Where each rotor shaft of our vacuum booster leaves the pumping chamber, a sleeve must carry two piston rings that hold back oil mist. There are four places per pump, so 800 a year.

Measure from the lobe end. The sleeve sits on a 56 mm shaft seat and is clamped between the lobe and a 14 mm wide ring. Together they reach to 50, where the roller bearing's inner ring follows. At the pump's other end a shim of 0.1 to 0.25, gauged at assembly, lies between the stack and the ball bearing. Stack and shim set the rotor's end gap of 0.15 there, so the sleeve's width must hold to 0.01.

Around it is a fixed bore of 72, which starts 0.15 to 0.65 from the lobe, has a 2 mm tapered mouth and ends 30 further on. The piston rings are 2.5 wide and 66 inside, and spring out against this bore. They stand still while the sleeve turns at 2,930 rpm; it must never touch the bore.

Clamped between lobe and ring, the sleeve has to fill 50 - 14 = 36 mm. That width goes straight into the end gap, so the faces are ground after turning.

C45 tube suits a plain turned ring. The bore is 56.03, a close sliding fit on the 56 seat. The outside is 71.4, which leaves 0.3 all round in the 72 bore: the piston rings bridge that gap and the sleeve itself runs free.

The two grooves lie 7 and 14 from the lobe end. There both rings are past the bore's tapered mouth at either end gap, and well inside its 30 mm length. Each groove is 2.6 wide for a 2.5 ring, so the ring can stand still while the sleeve turns. The root of 65.4 leaves 0.3 under the ring. All end edges have 1 mm chamfers, which help the sleeve onto the shaft and into the plate.

CAD program (OpenSCAD, mm):

```openscad
// Seal sleeve.

$fn = 180;

SLIP = 0.03;
SLEEVE_SEAT_D = 56;
SEAL_BORE = 72;
SLEEVE_D = 71.4;
SLEEVE_L = 36;
RING_AT = [7, 14];
RING_GROOVE_W = 2.6;
RING_GROOVE_D = 65.4;
CHAMFER = 1;

// A solid of revolution about z, from [diameter, z] corners.
module turned(profile) {
    rotate_extrude()
        polygon([for (c = profile) [c[0] / 2, c[1]]]);
}

module ring(bore, outside, width) {
    turned([[bore, 0], [outside, 0], [outside, width], [bore, width]]);
}

// A ring with all four of its edges chamfered.
module chamfered_ring(bore, outside, width, c) {
    turned([
        [bore + 2 * c, 0],
        [outside - 2 * c, 0],
        [outside, c],
        [outside, width - c],
        [outside - 2 * c, width],
        [bore + 2 * c, width],
        [bore, width - c],
        [bore, c]
    ]);
}

difference() {
    chamfered_ring(SLEEVE_SEAT_D + SLIP, SLEEVE_D, SLEEVE_L, CHAMFER);
    for (z = RING_AT)
        translate([0, 0, z - RING_GROOVE_W / 2])
            ring(RING_GROOVE_D, SEAL_BORE, RING_GROOVE_W);
}
```
